- Carries a small video camera that tilts ±60° at 60°/s inside a clear dome of 42 mm inner radius. The tilt axis runs along x through the dome's centre, which is the datum.
- Drive side: a servo horn with its face at x = 17.5 and two holes 6.5 mm above and below the axis, for 2.2 mm tapping screws.
- Free side: a fixed bush for a 3 mm pin; its flange ends at x = −20.75.
- Between them, the servo and its bracket fill a radius of 12.6 mm about the axis, and run backward from it, 19 mm high.
- Camera: 33 mm square, 14 g, holes on a 28 mm square, centred on x = 0. The lens is 15 mm across and stands 18 mm ahead of the board's back. A socket 1.7 mm high sits on the back, 6 mm toward the free side and 11 mm up; its lead leaves backward.
- Dry air, −5 to 40 °C.
- One per vehicle, 30 a year.

The camera has to swing round the servo without touching the dome, so the depth is shared out from the axis. The back of the front plate lies at 14.5 mm, 1.9 mm outside the servo's space. The plate is 3 mm thick and carries four 2 mm bosses, which lift the board clear of its own socket. The lens's edge then swings at √(37.5² + 7.5²) = 38.2 mm, and 3.8 mm remain to the dome at every tilt.

Two 3 mm cheeks reach back past the axis. One lies on the horn's face and has two 2.4 mm holes for its screws. The other has a 3.2 mm hole in which the pin is bonded, and stands 0.85 mm off the bush's flange. A 10 × 6 mm slot behind the socket lets the lead out.

With a 14 g camera the loads are tiny, so sintered PA12 does. It makes plate, cheeks and bosses in one piece, and the camera's screws cut their own threads in 1.7 mm holes.

CAD program (FreeCAD, mm):

```python
"""Camera cradle."""

import FreeCAD as App
import Part
from FreeCAD import Vector

CLEAR = {2: 2.4, 2.5: 2.9, 3: 3.4, 4: 4.5, 5: 5.5}  # clearance holes by thread
FINE_PILOT = 1.7
SERVO_X = 2
HORN_FACE, HORN_HOLES = 15.5, 6.5
PIVOT_WALL = (-20, -15.5)
CRADLE_AT, CRADLE_T, CRADLE_BOSS, CRADLE_H, CRADLE_GAP = 14.5, 3, 2, 34, 1.6
CRADLE_LEFT, CRADLE_RIGHT = PIVOT_WALL[0] - CRADLE_GAP, SERVO_X + HORN_FACE
CAMERA_AT = CRADLE_AT + CRADLE_T + CRADLE_BOSS
CAMERA_HOLES = 28
CORNERS = [(1, -1), (-1, -1), (1, 1), (-1, 1)]


def outline(corners, x, thickness):
    """A plate from x along +x, through (y, z, corner radius)."""
    points = [Vector(x, y, z) for y, z, radius in corners]
    plate = Part.Face(Part.makePolygon(points + points[:1])).extrude(Vector(thickness, 0, 0))
    for y, z, radius in corners:
        if radius:
            middle = Vector(x + thickness / 2, y, z)
            edges = [e for e in plate.Edges if e.CenterOfMass.distanceToPoint(middle) < 0.01]
            plate = plate.makeFillet(radius, edges)
    return plate


def grid(pitches):
    return [(a * pitches[0] / 2, b * pitches[1] / 2) for a, b in CORNERS]


def slot(x, y, z, length, width, depth):
    """A slot along x, centred on (x, z), from y along +y."""
    r = width / 2
    a, b = x - length / 2 + r, x + length / 2 - r
    wire = Part.Wire([
        Part.LineSegment(Vector(a, y, z - r), Vector(b, y, z - r)).toShape(),
        Part.Arc(Vector(b, y, z - r), Vector(b + r, y, z), Vector(b, y, z + r)).toShape(),
        Part.LineSegment(Vector(b, y, z + r), Vector(a, y, z + r)).toShape(),
        Part.Arc(Vector(a, y, z + r), Vector(a - r, y, z), Vector(a, y, z - r)).toShape(),
    ])
    return Part.Face(wire).extrude(Vector(0, depth, 0))


left, right, front = CRADLE_LEFT - CRADLE_T, CRADLE_RIGHT + CRADLE_T, -CRADLE_AT - CRADLE_T
cheek = [(front, -11, 0), (9, -9, 8), (9, 9, 8), (front, 11, 0)]

cradle = Part.makeBox(right - left, CRADLE_T, CRADLE_H, Vector(left, front, -CRADLE_H / 2))
corner_edges = [e for e in cradle.Edges if abs(e.CenterOfMass.y - (front + CRADLE_T / 2)) < 0.01]
cradle = cradle.makeFillet(3, corner_edges)
cradle = cradle.cut(slot(-6, front - 1, 11, 10, 6, CRADLE_T + 2))  # way for the camera's lead

camera_holes = grid((CAMERA_HOLES, CAMERA_HOLES))
cradle = cradle.fuse([
    Part.makeCylinder(2.5, CRADLE_BOSS, Vector(x, front, z), Vector(0, -1, 0))
    for x, z in camera_holes
])
cradle = cradle.cut([
    Part.makeCylinder(FINE_PILOT / 2, CRADLE_T + CRADLE_BOSS + 2, Vector(x, -CAMERA_AT - 1, z), Vector(0, 1, 0))
    for x, z in camera_holes
])

left_cheek = outline(cheek, left, CRADLE_T)
left_cheek = left_cheek.cut(
    Part.makeCylinder(3.2 / 2, CRADLE_T + 2, Vector(left - 1, 0, 0), Vector(1, 0, 0))
)  # the pivot pin is bonded in

right_cheek = outline(cheek, CRADLE_RIGHT, CRADLE_T)
right_cheek = right_cheek.cut([
    Part.makeCylinder(CLEAR[2] / 2, CRADLE_T + 2, Vector(CRADLE_RIGHT - 1, 0, z), Vector(1, 0, 0))
    for z in (HORN_HOLES, -HORN_HOLES)
])

result = cradle.fuse([left_cheek, right_cheek]).removeSplitter()
Part.show(result)
```
